Low on a rail shuttle's side, a thin sheet insert, 300 mm long, over each wheel has a folded lower edge that shoes, brooms and trolleys would soon dent; a guard is to take those knocks. The fold's underside is 37 mm above the floor and has two 4.5 mm holes, 110 mm to each side of the insert's middle and 11.5 mm in from its outer face. Measured along the car from that middle, a side skirt ends at 144 mm on one side and an end plate stands at 205 mm on the other; across the car, wheel parts begin 31 mm inside the insert's face and the side panel stands 2 mm outside it. The yearly need is 240.

A solid bar takes knocks that would dent sheet, and it needs no forming. I saw it from 25 × 6 mm aluminium flat bar and leave it bare, since a scratch cannot start rust.

The bar lies flat under the fold. Its outer edge stands 1 mm outside the insert, so it is hit first, and 1 mm inside the side panel, so it does not widen the car. Its inner edge keeps 7 mm from the wheel's parts.

At 315 mm it runs from 4.5 mm short of the skirt to past the insert's far end. The holes are therefore off its middle, at 128 mm one way and 92 mm the other. They are M4 threads right through the 6 mm. The screws go in from above, and their heads stay out of reach of the knocks.

The part in build123d (millimetres):

```python
"""Scuff strip. The origin is the bar's own middle, 18 mm from the insert's middle toward the end plate; x points to the end plate, z up."""

from build123d import *

INSERT_X = 489
SCUFF = (315, 25, 6)
SCUFF_X = 507
SCUFF_SCREW = 110
BOTH = (-1, 1)


def top(z):
    return Plane.XY.offset(z)


def cut_holes(plane, points, d, depth):
    """Holes from the plane into the piece. Threads are drawn at their major diameter."""
    with BuildSketch(plane) as holes:
        with Locations(*points):
            Circle(d / 2)
    extrude(holes.sketch, -depth, mode=Mode.SUBTRACT)


with BuildPart() as strip:
    Box(*SCUFF)
    cut_holes(top(SCUFF[2] / 2), [(INSERT_X - SCUFF_X + s * SCUFF_SCREW, 0) for s in BOTH], 4, SCUFF[2])

result = strip.part
```
